The hollow tail cone of a drone's pod is closed partway along by a removable 2 mm plate, so that nothing loose can slip into its tip. Design the seat for that plate. 300 a year.

Heights are above the ground, with the drone standing.
- At the seat the cone's inside is a rounded shape about 161 mm wide, from 27 to 176 mm high. It narrows toward the tip. The cone is two thin plastic half shells joined on the centreline.
- The plate lies against the seat's front face. Two M3 x 6 screws hold it, on the centreline at heights of 40 and 162 mm, put in from the front.
- The tip behind must stay reachable with the plate off.
- Load: a hand's push of 30 N on the plate.
- The cone swings open in the field, in damp and dust.

The plate needs support round its rim and two threads, and the middle has to stay open. A flat ring does both. I mill it from 3 mm phenolic laminate, which needs no mould or die at 300 a year and stands damp. A laser would char the edge that has to be bonded, and drive harmful fumes out of the resin. A 2 mm cutter leaves a radius of 1 mm in the corners where the tabs described below meet the band; nothing has to fit into them.

Its outer edge follows the cone's inside with a thin gap for adhesive, so the ring also holds the two half shells in shape. The band is about 7 mm wide, which seats the plate and leaves the way to the tip open.

That band is too narrow for a screw with sound material round it. At each screw the ring therefore grows a rounded tab, 12 mm wide and 20 mm high, which leaves 4.5 mm either side of the thread. The holes are tapped M3 through the full 3 mm. A 6 mm screw reaches right through them after the 2 mm plate. A hand's push presses the plate onto the ring, so the threads only keep the plate in its place. The 30 N pass into the cone through the ring's bonded edge, about 500 mm long and 3 mm wide, at 0.02 MPa, which is very little for an adhesive.

The part in CadQuery (millimetres):

```python
"""Cone ledge. It is drawn lying flat: y is the height above the ground, x = 0 the centreline, and z runs from the front face toward the cone's tip."""

import math
import cadquery as cq

SKIN_BOND = 0.19  # bond line on the free side of a formed skin
PLATE = 3
POD_WALL = 1.3
POD_SECTION = [(0, 0), (0.3, 0.007), (0.58, 0.017), (0.82, 0.055), (0.96, 0.14), (1, 0.25), (0.955, 0.45), (0.85, 0.68), (0.71, 0.85), (0.49, 0.952), (0.24, 0.99), (0, 1)]
CONE_ROWS = [(-300, 93.8, 14.2, 187.8), (-310, 93, 15, 187), (-350, 87, 21, 181.5), (-390, 78, 30, 174), (-430, 66, 44, 164), (-470, 49, 62, 151), (-510, 26, 86, 133), (-530, 11, 101, 121), (-537, 3.5, 108, 114.5)]
POD_REAR = -310
CONE_PLATE_Y, CONE_SCREWS = -371, [(0, 40), (0, 162)]  # a plate shuts off the tip of the tail cone


def eased(rows, at):
    """The row at this station, on curves that pass through the given rows and never overshoot them."""
    rows = sorted(rows)
    rates = [[(v - u) / (b[0] - a[0]) for u, v in zip(a, b)] for a, b in zip(rows, rows[1:])]
    slopes = [rates[0], *([2 * p * q / (p + q) if p * q > 0 else 0 for p, q in zip(a, b)] for a, b in zip(rates, rates[1:])), rates[-1]]
    k = max(0, min(len(rows) - 2, sum(r[0] <= at for r in rows) - 1))
    h = rows[k + 1][0] - rows[k][0]
    t = (at - rows[k][0]) / h
    return [(1 + 2 * t) * (1 - t) ** 2 * a + t * (1 - t) ** 2 * h * p + t * t * (3 - 2 * t) * b + t * t * (t - 1) * h * q for a, b, p, q in zip(rows[k], rows[k + 1], slopes[k], slopes[k + 1])]


def inside(rows, at, depth, signs):
    """That row, so far under the surface; signs say which way each size moves."""
    row, before, after = (eased(rows, at + step) for step in (0, -0.5, 0.5))
    return [v + s * depth * math.hypot(1, b - a) for v, a, b, s in zip(row, before, after, signs)]


def steps(a, b, count):
    return [a + (b - a) * k / count for k in range(count + 1)]


def curve(points):
    return cq.Edge.makeSpline([cq.Vector(*p) for p in points], parameters=list(range(len(points))))


def half_section(points, y, skirt):
    """A half shell's section: a curve over the parting line (x = 0), closed by a skirt below it."""
    bottom, top = points[0][1], points[-1][1]
    rim = [cq.Vector(x, y, z) for x, z in [(0, top), (-skirt, top), (-skirt, bottom), (0, bottom)]]
    return cq.Wire.assembleEdges([curve([(x, y, z) for x, z in points]), *(cq.Edge.makeLine(p, q) for p, q in zip(rim, rim[1:]))])


def skirt(depth):
    return 3 + depth


def pod_outline(rows, y, depth=0):
    """The right half of a section as points (x, z), from the keel to the crown."""
    _, half, bottom, top = inside(rows, y, depth, (0, -1, 1, -1))
    return [(u * half, bottom + v * (top - bottom)) for u, v in POD_SECTION]


def pod_sections(rows, stations, depth):
    """Sections of the right half; toward a pointed end the room inside stops a wall short."""
    sections = []
    for y in stations:
        pointed = eased(rows, y)[1] < 5
        outline = pod_outline(rows, y, 0 if pointed else depth)
        y -= math.copysign(depth, y) * pointed
        sections.append(half_section(outline, y, skirt(depth)))
    return sections


CONE_START = POD_REAR - 0.4


def cone_shape(depth=0):
    start, tip = CONE_START + depth, CONE_ROWS[-1][0]
    return cq.Solid.makeLoft(pod_sections(CONE_ROWS, [start + (tip - start) * math.sin(t) / math.sin(1.0) for t in steps(0, 1.0, 12)], depth))


def both_halves(right):
    """The closed outline whose right half runs through these points."""
    return cq.Wire.assembleEdges([curve(right), curve([(-x, z) for x, z in reversed(right)])])


def hull_outline(shape, y):
    """The room inside a shell of the pod at this station."""
    cut = shape(POD_WALL + SKIN_BOND).intersect(cq.Face.makePlane(600, 600, (0, y, 0), (0, -1, 0)))
    flank_line = max(cut.Edges(), key=lambda e: e.positionAt(0.5).x)
    right = [(p.x, p.z) for p in (flank_line.positionAt(t) for t in steps(0, 1, 40))]
    return both_halves([(0, right[0][1]), *right[1:-1], (0, right[-1][1])])


outline = hull_outline(cone_shape, CONE_PLATE_Y - PLATE)
opening = both_halves(pod_outline(CONE_ROWS, CONE_PLATE_Y, 9))
lugs = cq.Workplane("XY").pushPoints(CONE_SCREWS).slot2D(20, 12, 90).extrude(PLATE)
screw_holes = cq.Workplane("XY").pushPoints(CONE_SCREWS).circle(1.5).extrude(PLATE)

ledge = (
    cq.Workplane("XY")
    .add(outline)
    .add(opening)
    .toPending()
    .extrude(PLATE)
    .union(lugs)
    .cut(screw_holes)
)

result = ledge
```
